Both sides of both knees on a toy robot end in a round seat that wants a clear blue trim piece. One design should serve all four places, which makes 400,000 a year.

Measured from the seat's axis and outer face:
- The seat is 20 mm in diameter, and stands 2.1 mm out of the leg at its highest point.
- On the outer sides a leg screw lies deep on the axis. It has to be reached with a 3 mm driver after the trim is on.
- Fins of the knee cap come within 14.2 mm of the axis in front.
- Up to 10 mm outward from the seat is free.
- The trim must centre itself, since nobody will align it by eye.
- Knees hit the floor when the robot falls.

Being round, the part needs no left, right or angle, so one mould fills all four places.

It is a shallow cap, 24 mm across, which leaves 2.2 mm to the fins. Its skirt goes over the seat with 0.06 mm of clearance all round, and opens out at the mouth to find it. That centres the disc while the cement sets. The skirt reaches 1.5 mm down the seat's 2.1 mm, so the disc rests on the seat's face and not on the curved leg.

Tinted polycarbonate gives the clear blue and stands falls on the knee. The face is 1.5 mm thick, the skirt nearly 2 mm, and a 1 mm bevel takes the sharp edge off the rim.

A 3.4 mm hole in the middle passes the driver. A ring groove 0.35 mm deep makes the hole look meant. The injection mould parts at the skirt, with no slides.

CAD program (OpenSCAD, mm):

```openscad
// Knee disc. Origin on its outer face; the skirt goes over the seat on the leg.

$fn = 96;

KNEE_DISC_D = 24;
KNEE_SEAT_D = 20;
DRIVER_D = 3.4;  // lets a screwdriver through the trim to the screws under it

r = KNEE_DISC_D / 2;
seat = KNEE_SEAT_D / 2;

rotate_extrude()
    polygon([
        [DRIVER_D / 2, 0], [4, 0], [4.3, -0.35], [6, -0.35], [6.3, 0],
        [r - 1, 0], [r, -1], [r, -3],
        [seat + 0.3, -3], [seat + 0.06, -2.6], [seat + 0.06, -1.5],
        [DRIVER_D / 2, -1.5]
    ]);
```
